An optical code disc, 25.4 mm across, 0.05 mm thick and with a 12 mm hole, has to run on the tail of a motor shaft; this piece carries it. The tail is 4.992 mm in diameter and 9.5 mm long, with a sunk flat 0.5 mm deep and 5 mm long for an M3 set screw; the flat's middle lies 4 mm from the tail's end. The disc must turn true to the shaft within about 0.01 mm and lie square to it, in the middle of a reader's 1.7 mm fork, nominally 7 mm from the tail's end. The fork's tips reach to 7.5 mm from the axis on both sides of the disc. Shaft and housing lengths vary, so the height is set with a gauge at assembly and then locked. Speeds reach 1,500 rpm, and 3,000 pieces are needed a year.

A disc of 0.05 mm foil has no stiffness of its own, so it needs a true seat and a flat face to be bonded to. Both are turned together with the bore in one chucking, from free-cutting brass.

The seat is 11.94 mm, 0.06 mm smaller than the disc's hole. The flange behind it is 14 mm across and 1 mm thick; its edge stays 0.5 mm clear of the reader's fork.

The seat alone can't centre the disc. A close slip fit of 11.98 mm would let it sit 0.01 mm off, and the set screw draws the hub another 0.004 to 0.008 mm to one side, up to 0.018 mm in all against the 0.01 mm allowed. So the disc is centred by its slits to 0.005 mm while the glue sets, with the hub screwed to a mandrel made like the tail, and the seat leaves it 0.03 mm all round to move in. The screw draws the hub aside on the mandrel as it does on the tail, so only the 0.005 mm is left, and half of what the two differ in diameter. On the mandrel the set screw is 3 mm long, so that the disc passes over it.

The corner at the seat's foot has a relief, a groove 0.3 mm wide and 0.2 mm deep in the flange's face. Without it, a tool with a nose radius of 0.1 mm would leave the disc 0.03 mm off the flange, and about 0.06 mm, more than its own thickness, where the centring brings it within 0.01 mm of the seat.

The bore is a plain 5 H6 without a shoulder, so the hub slides along the tail until the gauge finds the middle of the fork. Its length of 6.5 mm leaves 3 mm of the tail for that travel, and the flat allows 1 mm each way.

One M3 thread, 4 mm from the flange's free face, locks it. The wall there is 3.5 mm, enough for a 4 mm set screw that ends flush and doesn't upset the balance.

The part in CadQuery (millimetres):

```python
"""Disc hub. z = 0 lies on the flange's free face, and z points to the tail's end."""

import cadquery as cq

EDGE = 0.3  # edge break
DISC_PLAY = 0.06  # room to centre the disc by its slits, taken off the seat's diameter
TAIL_D = 5
DISC_HUB_D = 12
DISC_HUB_L = 6.5
DISC_FLANGE_D = 14
DISC_FLANGE_T = 1
DISC_GROOVE_W = 0.3  # relief in the flange's face, at the seat's foot: the disc lies flat
DISC_GROOVE_H = 0.2
DISC_SET_Z = 4


def half_section(points):
    """A closed outline of (radius, z), to be revolved about z."""
    return cq.Workplane("XZ").polyline(points).close()


bore, boss, flange = TAIL_D / 2, (DISC_HUB_D - DISC_PLAY) / 2, DISC_FLANGE_D / 2
hub = half_section([
    (bore + EDGE, 0),
    (flange, 0),
    (flange, DISC_FLANGE_T),
    (boss + DISC_GROOVE_W, DISC_FLANGE_T),
    (boss + DISC_GROOVE_W, DISC_FLANGE_T - DISC_GROOVE_H),
    (boss, DISC_FLANGE_T - DISC_GROOVE_H),
    (boss, DISC_HUB_L - EDGE),
    (boss - EDGE, DISC_HUB_L),
    (bore, DISC_HUB_L),
    (bore, EDGE),
]).revolve(360, (0, 0, 0), (0, 1, 0))
hub = hub.cut(cq.Workplane("YZ", origin=(0, 0, DISC_SET_Z)).circle(3 / 2).extrude(DISC_HUB_D))

result = hub
```
